A handling arm needs the link between its shoulder and elbow, which are parallel axes 1,125 mm apart; sizes are from the shoulder axis, with y across the machine and the link upright. The shoulder reducer's output meets it at y −130 (200 mm pilot, twenty-two M16 on a 268 mm circle, 14.6 kN m peak) and the elbow reducer's at y −247 (160 mm pilot, twenty-one M12 on 208 mm, 12.1 kN m peak), while about 560 kg hangs beyond the elbow in the plane y 0. A balancer eye 50 mm wide, centred on y −193, pulls with up to 38 kN on a 40 mm shaft (with a 50 mm head on its outer side and a 35 mm end on its inner side) 213 mm behind the shoulder axis, 12° below level; a 34 mm cable bundle must run protected from shoulder to elbow, both joints need rubber end stops (the link swings from 65° behind upright to 85° ahead of it, and on the upright link the next arm turns from 70° below level to 180° up and over), and 2,000 links are made a year.

The load hangs beside the link, not in line with it. With the link level, 560 × 9.81 × 0.3 m twists it with about 1.6 kN m, so I choose a closed box section. A ductile iron sand casting, cored from shoulder to elbow, gives that box, and the hollow also carries the cables.

The walls are mostly 11 to 18 mm thick. Two windows in the inner wall open the core.

At the shoulder each M16 must hold 14.6 / (0.134 × 22) = 5.0 kN by friction, and at the elbow each M12 holds 12.1 / (0.104 × 21) = 5.5 kN. The balancer's pull and the load's weight come on top: (38 + 5.5) / 22 = 2.0 kN on each M16, and 5.5 / 21 = 0.3 kN on each M12. At a friction of 0.15 these 7.0 and 5.8 kN take 47 and 39 kN of clamping, which high-strength screws of these sizes give.

The balancer eye runs in a 62 mm slot between two ears, so its shaft is held on both sides. Cast blocks beside each joint carry the stops. Both reducer faces look the same way and are machined in one set-up.

The model, in build123d:

```python
"""Lower arm. Axis 2 is the shoulder, at the hub, and axis 3 the elbow, at the head."""

import math
from collections import namedtuple
from functools import cache
from build123d import *

LOWER_ARM = 1125
ELBOW = (0, LOWER_ARM)
STOCK, SEAT_STOCK = 3, 2  # on cast faces that are machined, and on the pads of the earth screw and the inner ear
PRESSED = -0.02
LEAD = 0.8  # lead-in chamfer
PITCH = {3: 0.5, 4: 0.7, 5: 0.8, 6: 1, 8: 1.25, 10: 1.5, 12: 1.75, 14: 2, 16: 2, 20: 1.5, 24: 3, 27: 2}
CLEAR = {3: 3.4, 4: 4.5, 5: 5.5, 6: 6.6, 8: 9, 10: 11, 12: 13.5, 14: 15.5, 16: 17.5, 24: 30}
CENTRE = [(0, 0)]


def polar(radius, angles, about=(0, 0)):
    return [(about[0] + radius * math.cos(math.radians(a)), about[1] + radius * math.sin(math.radians(a))) for a in angles]


def circle(radius, count, first=0, about=(0, 0)):
    return polar(radius, [first + 360 * k / count for k in range(count)], about)


def grid(half_u, half_v, about=(0, 0)):
    return [(about[0] + u * half_u, about[1] + v * half_v) for u, v in ((1, 1), (-1, 1), (-1, -1), (1, -1))]


def oblong(u0, u1, v0, v1):
    return [(u0, v0), (u1, v0), (u1, v1), (u0, v1)]


class Belt(list):
    """An outline drawn taut round circles (u, v, radius), listed anticlockwise."""


CARRIER_2_FACE = -130
SYNC_2_X = 12
BALANCER_Y = -193
BALANCER_SLOPE = 12
EYE_ARM = 213
EYE = polar(EYE_ARM, [180 + BALANCER_SLOPE])[0]
ARM_STATIONS = (130, 240, 340, 560, 780, 950)
ARM_CONTOURS = [
    (-150, 0.059, 172, 136, (-118, -55, -35, -50, -68, -105), (185, 200, 196, 174, 150, 140)),
    (-192, 0.045, 179, 152, (-146, -104, -93, -106, -124, -139), (223, 237, 227, 204, 181, 164)),
    (-255, 0, 188, 156, (-152, -108, -97, -110, -128, -143), (229, 241, 231, 208, 185, 168)),
    (-308, 0.012, 181, 151, (-138, -82, -68, -82, -100, -128), (221, 236, 226, 203, 180, 162)),
    (-412, 0, 160, 136, (-80, 3, 22, 8, -8, -62), (176, 175, 168, 146, 126, 124))]
ARM_PARTING, ARM_OUTSIDE, ARM_INSIDE, ARM_WALL = ARM_CONTOURS[2][0], ARM_CONTOURS[4][0], -401, 14
HUB_FLOOR, HEAD_FLOOR, CARRIER_3_FACE = -162, -272, -247
ARM_EARTH, ARM_EARTH_FACE = (0, 50), HUB_FLOOR - 5
CARRIER_2_BOLTS = polar(134, [half + a for half in (0, 180) for a in (35, 47, 71, 82, 93, 123, 134, 145, 156, 167, 178)])
CARRIER_3_BOLTS = polar(104, [third + 12 * k for third in (30, 150, 270) for k in range(-3, 4)])
CARRIER_2_PIN, CARRIER_3_PIN = polar(134, [15]), polar(104, [90])
CARRIER_2_PILOT, CARRIER_3_PILOT = 200, 160
EAR_GAP, EAR_FACE, EYE_SHAFT_D, EYE_COVER_SCREWS = 62, -256, 40, circle(32, 2, 90 + BALANCER_SLOPE)
EYE_STACK, EYE_HEAD_D, EYE_COVER_D = 56, 50, 80  # bearing and spacers lie between a machined pad on the inner ear and the shoulder of the shaft's head
ARM_CLIP_AT = (120, 612)
ARM_CLIP_FACE = ARM_OUTSIDE - 6
ARM_PADS, PAD_PITCH = [(50, 452), (50, 725)], 18
STOP_2 = (58, 92)
STOP_3 = (262, 281)
DAMPERS_2 = [polar(17.5, [angle + side], polar(246, [angle])[0])[0] for angle, side in zip(STOP_2, (-90, 90))]
DAMPERS_3 = [polar(17.5, [angle + side], polar(207, [angle], ELBOW)[0])[0] for angle, side in zip(STOP_3, (-90, 90))]
DAMPER_2_SEAT, DAMPER_3_SEAT = -135, -226
BUMPER_SEAT, BUMPER_AT = 202, (-255, 690)
ADD, CUT, KEEP = Mode.ADD, Mode.SUBTRACT, Mode.INTERSECT


def point(axis, level, spot=(0, 0)):
    u, v = spot[:2]
    return Vector({"X": (level, u, v), "Y": (u, level, v), "Z": (u, v, level)}[axis[-1]])


def normal(way):
    return point(way, -1 if way[0] == "-" else 1)


def place(way, level, spot=(0, 0), turn=0):
    """A spot on a face, with z pointing out of the face."""
    return Plane(point(way, level, spot), point(way, 0, (1, 0)), normal(way)).location * Rot(0, 0, turn)


def places(way, level, spots, about=(0, 0)):
    return [place(way, level, spot) for spot in shifted(spots, about)]


def shifted(spots, *origins):
    return [(u + du, v + dv) for du, dv in origins for u, v in spots]


def sketch(axis, level, shape, radius=0, inset=0):
    """The face inside a Belt, or inside corners (u, v) or (u, v, own radius), drawn smaller all round by inset."""
    spots, arcs = [complex(*c[:2]) for c in shape], []
    hand = math.copysign(1, sum((a.conjugate() * b).imag for a, b in zip(spots, spots[1:] + spots[:1])))
    for k, here in enumerate(spots):
        after = (k + 1) % len(spots)
        come, go = here - spots[k - 1], spots[after] - here
        a, b = come / abs(come), go / abs(go)
        if isinstance(shape, Belt):
            s, t = (shape[k - 1][2] - shape[k][2]) / abs(come), (shape[k][2] - shape[after][2]) / abs(go)
            first, last = a * complex(s, -math.sqrt(1 - s * s)), b * complex(t, -math.sqrt(1 - t * t))
            arcs.append([here + (shape[k][2] - inset) * n for n in (first, -1j * (last - first) / abs(last - first), last)])
            continue
        bend = math.atan2((b / a).imag, (b / a).real)
        here += hand * inset * 1j * (a + b) / (1 + math.cos(bend))
        r = shape[k][2] if len(shape[k]) > 2 else radius
        r = r and max(r - inset * hand * math.copysign(1, bend), min(r, 1))
        leg = r * math.tan(abs(bend) / 2)
        arcs.append([here - a * leg, here + (b - a) / abs(b - a) * (math.hypot(r, leg) - r), here + b * leg] if r else [here])
    arcs, edges = [[point(axis, level, (p.real, p.imag)) for p in arc] for arc in arcs], []
    for arc, following in zip(arcs, arcs[1:] + arcs[:1]):
        if len(arc) == 3:
            edges.append(Edge.make_three_point_arc(*arc))
        if (following[0] - arc[-1]).length > 1e-6:
            edges.append(Edge.make_line(arc[-1], following[0]))
    return Face(Wire(edges))


def rounded(solid, axis, level, radius):
    """The solid with its edges at that level rounded."""
    k = "XYZ".index(axis)
    return solid.fillet(radius, [e for e in solid.edges() if all(abs(tuple(e @ t)[k] - level) < 1e-4 for t in (0, 0.5, 1))])


def slab(axis, start, end, shape, radius=0, edge=0, inset=0, mode=ADD):
    """An outline extruded from start to end; edge rounds both its rims."""
    solid = extrude(sketch(axis, start, shape, radius, inset), abs(end - start), dir=point(axis, end - start).normalized(), mode=Mode.PRIVATE).solid()
    add(rounded(rounded(solid, axis, start, edge), axis, end, edge) if edge else solid, mode=mode)


def drafted(axis, shape, tiers, radius=0, mode=ADD):
    """An outline lofted through tiers (level, inset) or (level, inset, edge radius)."""
    solid = loft([sketch(axis, tier[0], shape, radius, tier[1]) for tier in tiers], ruled=True, mode=Mode.PRIVATE).solid()
    for level, _, edge in (tier for tier in tiers if len(tier) > 2):
        solid = rounded(solid, axis, level, edge)
    add(solid, mode=mode)


def turned(axis, profile, spots=CENTRE, mode=ADD):
    """A profile of (radius, level) or (radius, level, corner radius) revolved about the axis through each spot."""
    solid = revolve(sketch("Y", 0, profile), Axis.Z, mode=Mode.PRIVATE).solid()
    add([place("+" + axis, 0, spot, 0 if axis == "Z" else 97) * solid for spot in spots], mode=mode)


def rod(axis, start, end, d, spots=CENTRE, mode=ADD):
    turned(axis, oblong(0, d / 2, start, end), spots, mode)


def boss(axis, root, top, d, spots=CENTRE, mode=ADD):
    """A round boss with draft, d across at its top."""
    turned(axis, [(0, root), (d / 2 + abs(top - root) * 0.05, root), (d / 2, top, 2), (0, top)], spots, mode)


def facets(corners, edge, mode=ADD):
    """A faceted cast lump round its corners, which are balls of radius edge."""
    solid = ConvexPolyhedron(corners, mode=Mode.PRIVATE).solid().clean()
    add(solid.offset_3d(None, edge) if edge else solid, mode=mode)


Cut = namedtuple("Cut", "kind name way level spots d depth core rise", defaults=(0, 0))


def faced(name, way, level, spots, d, core=0, rise=STOCK + 1):
    return Cut("face", name, way, level, spots, d, 0, core, rise)


def flat(name, way, level, spots, size, rise=STOCK + 1):
    return Cut("flat", name, way, level, spots, size, 0, 0, rise)


def bored(name, way, level, spots, d, depth, core=None):
    """A seat with a lead-in, cut from a cored hole, or from the solid where core is 0."""
    return Cut("bore", name, way, level, spots, d, depth, d - 2 * STOCK - 2 if core is None else core)


def drilled(name, way, level, spots, d, depth, rise=0):
    return Cut("drill", name, way, level, spots, d, depth, 0, rise)


def reamed(name, way, level, spots, d, depth):
    return Cut("ream", name, way, level, spots, d, depth)


def dowelled(name, way, level, spots, fit, depth=12, d=10):
    return reamed(name, way, level, spots, round(d + fit, 2), depth)


def tapped(name, way, level, spots, d, depth):
    return Cut("tap", name, way, level, spots, d, depth)


def pilot_hole(cut):
    """Diameter and full depth of the drilled hole."""
    if cut.kind == "tap":
        return round(cut.d - PITCH[cut.d] + 0.01, 1), cut.depth + 3 * PITCH[cut.d]
    return (round(cut.d) - 0.2, cut.depth + 2) if cut.kind == "ream" else (cut.d, cut.depth)


def machine(cuts):
    tools = []
    for cut in cuts:
        if cut.kind == "flat":
            tool = extrude(sketch("Z", 0, grid(cut.d[0] / 2, cut.d[1] / 2), 10), cut.rise, dir=(0, 0, 1), mode=Mode.PRIVATE)
        else:
            r = cut.d / 2
            if cut.kind == "face":
                profile = oblong(cut.core / 2, r, 0, cut.rise)
            elif cut.kind == "groove":
                profile = oblong(0, r, -cut.depth, 0)
            elif cut.kind == "bore":
                profile = [(0, 0), (r + LEAD, 0), (r, -LEAD), (r, -cut.depth), (0, -cut.depth)]
            else:
                d, deep = pilot_hole(cut)
                step = [(r, -cut.depth), (d / 2, -cut.depth)] if d < cut.d else []
                profile = [(0, cut.rise), (r, cut.rise), *step, (d / 2, -deep), (0, -deep)]
            tool = revolve(sketch("Y", 0, profile), Axis.Z, mode=Mode.PRIVATE)
        tools += [at * tool.solid() for at in places(cut.way, cut.level, cut.spots)]
    add(tools, mode=CUT)


def sync_hole(axis, way, level, spot):
    """One of a joint's pair of marks: they stand in line at its zero, where the two pins of the calibration gauge drop into them."""
    return drilled(f"zero mark of axis {axis}", way, level, [spot], 6, 8)


def arm_contour(y, fall, hub, head, rear, front, wall=0):
    """One contour of the lower arm: round the hub, up the front, round the head and down the back."""
    def at(x, z):
        return Vector(x, y - fall * z, z)

    def heading(angle):
        return at(*polar(1, [angle + 90])[0]) - at(0, 0)

    low, high = [at(*p) for p in polar(hub - wall, (172, 260, 342))], [at(*p) for p in polar(head - wall, (2, 90, 186), ELBOW)]
    up = [at(x - wall, z) for x, z in zip(front, ARM_STATIONS)]
    down = [at(x + wall, z) for x, z in zip(rear, ARM_STATIONS)][::-1]
    return Wire([Edge.make_three_point_arc(*low), Edge.make_spline([low[2], *up, high[0]], [heading(342), heading(2)], parameters=[-60, *ARM_STATIONS, 1130], scale=False),
                 Edge.make_three_point_arc(*high), Edge.make_spline([high[2], *down, low[0]], [heading(186), heading(172)], parameters=[-z for z in (1110, *ARM_STATIONS[::-1], 20)], scale=False)])


def sector(inner, outer, first, last, about=(0, 0)):
    return polar(inner, (last, first), about) + polar(outer, (first, last), about)


ARM_POCKETS = [(34, 272), (120, 250), (20, 875), (92, 890)]
POCKET_HOLES, HUB_HOLE = [(-2, -13), (2, 13)], (14, 196)
ARM_BOSSES = [(12, 388), (160, 388), (2, 540), (148, 540), (-62, 190)]
ARM_LEDGE = [(112, -396, 946), (146, -392, 946), (154, -334, 946), (124, -398, 905), (158, -330, 905), (118, -376, 1015), (148, -334, 1015)]
LOCATING_PADS = [(140, 158, -290, 1135), (155, 172, -268, 982), (-130, -147, -268, 962)]
ARM_WINDOWS = [Belt([(86, 440, 32), (82, 490, 32)]), Belt([(56, 682, 32), (52, 732, 32)])]


@cache
def lower_arm_skin():
    with BuildPart() as part:
        add(Solid.make_loft([arm_contour(*row) for row in ARM_CONTOURS], ruled=True))
        slab("X", -300, 300, [(-304, -250), (-324, -40, 400), (-404, 190, 200), (-414, 260), (-414, 860), (-398, 965, 300), (-304, 1300), (-500, 1300), (-500, -250)], mode=CUT)
        drafted("Y", Belt([(*EYE, 47), (-120, -26, 82)]), [(-139, 3, 4), (ARM_PARTING, 0), (EAR_FACE - STOCK, 0.5)])  # ears of the balancer
        turned("Y", [(0, -170), (172, -170), (169, CARRIER_2_FACE + STOCK), (0, CARRIER_2_FACE + STOCK)])
        turned("Y", [(0, CARRIER_3_FACE + STOCK), (168, CARRIER_3_FACE + STOCK), (175, -230), (242, -228, 8), (266, -185), (0, -185)], [ELBOW], CUT)
        drafted("Y", sector(226, 312, STOP_2[0] - 13, STOP_2[1] + 13), [(-200, -2), (DAMPER_2_SEAT, 1, 3)], 10)
        drafted("Y", sector(228, 272, *STOP_2), [(-140, 0), (-88, 1.5, 3)], 6)  # stop block of axis 2
        drafted("Y", sector(190, 256, STOP_3[0] - 14.5, STOP_3[1] + 14.5, ELBOW), [(-240, 0), (DAMPER_3_SEAT, 1)], 8)
        drafted("Y", sector(182, 232, *STOP_3, ELBOW), [(-230, 0), (-180, 1.5, 3)], 6)  # stop block of axis 3
        for x, z in ARM_BOSSES:
            boss("Y", -190, -135 - ARM_CONTOURS[0][1] * z, 30, [(x, z)])
        for x, z in ARM_PADS:
            drafted("Y", Belt([(x - PAD_PITCH, z, 16), (x + PAD_PITCH, z, 16)]), [(-405, 0), (ARM_OUTSIDE - 3 - STOCK, 1)])
        boss("Y", -405, ARM_CLIP_FACE, 28, [ARM_CLIP_AT])
        for x, z in ARM_POCKETS:
            drafted("Y", Belt([(x - 2, z - 14, 17), (x + 2, z + 14, 17)]), [(-425, 0), (ARM_OUTSIDE + 6, 2)], mode=CUT)
        drafted("X", grid(26, 36, BUMPER_AT), [(185, 0), (BUMPER_SEAT, 2)], 8)
        facets(ARM_LEDGE, 3)
        for root, face, *spot in LOCATING_PADS:
            drafted("X", grid(12, 20, spot), [(root, -1), (face, 0)], 5)
    return part.part


@cache
def lower_arm_room():
    # The cored way of the harness from hub to head
    with BuildPart() as part:
        add(Solid.make_loft([arm_contour(*row, ARM_WALL) for row in ARM_CONTOURS], ruled=True))
        slab("X", -300, 300, [(-172, 75), (-208, 790, 60), (-245, 870, 40), (-250, 945), (-280, 975), (-280, 1070), (-354, 1070), (-385, 962, 60), (ARM_INSIDE, 860, 60), (ARM_INSIDE, 262, 60), (-391, 192, 60), (-345, 75)], mode=KEEP)
        turned("Y", [(0, HUB_FLOOR - STOCK), (155, HUB_FLOOR - STOCK, 4), (160, -470), (0, -470)])
        boss("Y", HUB_FLOOR, ARM_EARTH_FACE - SEAT_STOCK, 22, [ARM_EARTH], CUT)
        turned("Y", [(0, HEAD_FLOOR - STOCK), (127, HEAD_FLOOR - STOCK, 4), (133, -470), (0, -470)], [ELBOW])
        turned("Y", [(0, -150), (73, -150), (70, -262, 20), (0, -262)], [EYE], CUT)
        for window in ARM_WINDOWS:
            drafted("Y", window, [(-230, -1), (-130, 2)])
        boss("Y", -425, -370, 22, [HUB_HOLE])
        for pocket in ARM_POCKETS:  # pads behind the pockets' tapped holes
            drafted("Y", Belt((*spot, 12) for spot in shifted(POCKET_HOLES, pocket)), [(ARM_INSIDE - 2, -1), (ARM_INSIDE + 8, 0)], mode=CUT)
    return part.part


@cache
def eye_slot():
    # Room for the rod eye over the whole range of axis 2
    with BuildPart() as part:
        slab("Y", BALANCER_Y - EAR_GAP / 2, BALANCER_Y + EAR_GAP / 2, Belt([(*EYE, 56), (-240, 90, 36), (-290, -60, 40), (-150, -170, 42)]))
        rod("Y", -100, -300, 332, mode=CUT)
        slab("Y", BALANCER_Y - EAR_GAP / 2, BALANCER_Y + EAR_GAP / 2, Belt([(*EYE, 55), (*polar(64, [299], EYE)[0], 41)]))
        boss("Y", BALANCER_Y + EAR_GAP / 2 + 1, BALANCER_Y + EYE_STACK / 2 - SEAT_STOCK, 46, [EYE], CUT)
    return part.part


@cache
def lower_arm_casting():
    with BuildPart() as part:
        add(lower_arm_skin())
        add(lower_arm_room(), mode=CUT)
        add(eye_slot(), mode=CUT)
    return part.part


LOWER_ARM_CUTS = [
    faced("hub face", "+Y", CARRIER_2_FACE, CENTRE, 346),
    bored("hub pilot", "+Y", CARRIER_2_FACE, CENTRE, CARRIER_2_PILOT, 6, 0),
    faced("head face", "+Y", CARRIER_3_FACE, [ELBOW], 330),
    bored("head pilot", "+Y", CARRIER_3_FACE, [ELBOW], CARRIER_3_PILOT, 6, 0),
    faced("hub screw seats", "-Y", HUB_FLOOR, CARRIER_2_BOLTS, 27, rise=6),
    faced("earth pad", "-Y", ARM_EARTH_FACE, [ARM_EARTH], 27, rise=6),
    faced("head screw seats", "-Y", HEAD_FLOOR, [ELBOW], 232, 184),
    drilled("hub screws", "+Y", CARRIER_2_FACE, CARRIER_2_BOLTS, CLEAR[16], 36),
    drilled("head screws", "+Y", CARRIER_3_FACE, shifted(CARRIER_3_BOLTS, ELBOW), CLEAR[12], 29),
    dowelled("hub pin", "+Y", CARRIER_2_FACE, CARRIER_2_PIN, PRESSED),
    dowelled("head pin", "+Y", CARRIER_3_FACE, shifted(CARRIER_3_PIN, ELBOW), PRESSED),
    tapped("axis 2 damper screws", "+Y", DAMPER_2_SEAT, DAMPERS_2, 8, 14),
    tapped("axis 3 damper screws", "+Y", DAMPER_3_SEAT, DAMPERS_3, 8, 14),
    faced("ear face", "-Y", EAR_FACE, [EYE], EYE_COVER_D + 1, rise=80),
    bored("outer ear", "-Y", EAR_FACE, [EYE], EYE_HEAD_D, 34, 0),
    drilled("pad of the inner ear", "-Y", BALANCER_Y + EYE_STACK / 2 - STOCK, [EYE], EYE_HEAD_D - 2, STOCK),
    reamed("inner ear", "-Y", BALANCER_Y + EYE_STACK / 2, [EYE], EYE_SHAFT_D - 5, 26.5),
    tapped("eye cover screws", "-Y", EAR_FACE, shifted(EYE_COVER_SCREWS, EYE), 6, 12),
    drilled("harness clip screw", "-Y", ARM_CLIP_FACE, [ARM_CLIP_AT], CLEAR[8], 18),
    flat("clamp pads", "-Y", ARM_OUTSIDE - 3, ARM_PADS, (76, 44)),
    tapped("clamp screws", "-Y", ARM_OUTSIDE - 3, shifted(circle(PAD_PITCH, 2), *ARM_PADS), 8, 21)]
LOWER_ARM_JIG = [tapped("bumper screw", "+X", BUMPER_SEAT, [BUMPER_AT], 8, 15), tapped("earth screw", "-Y", ARM_EARTH_FACE, [ARM_EARTH], 6, 12),
                 tapped("equipment holes", "-Y", ARM_OUTSIDE + 6, shifted(POCKET_HOLES, *ARM_POCKETS), 8, 17),
                 sync_hole(2, "+Z", 266, (SYNC_2_X, -100)), sync_hole(3, "-X", -156, (-262, LOWER_ARM))]


def at(link, *where):
    return (link * Pos(*where)).position


casting = lower_arm_casting()
cuts = LOWER_ARM_CUTS + LOWER_ARM_JIG

with BuildPart() as part:
    add(casting)
    machine(cuts)

result = part.part
```
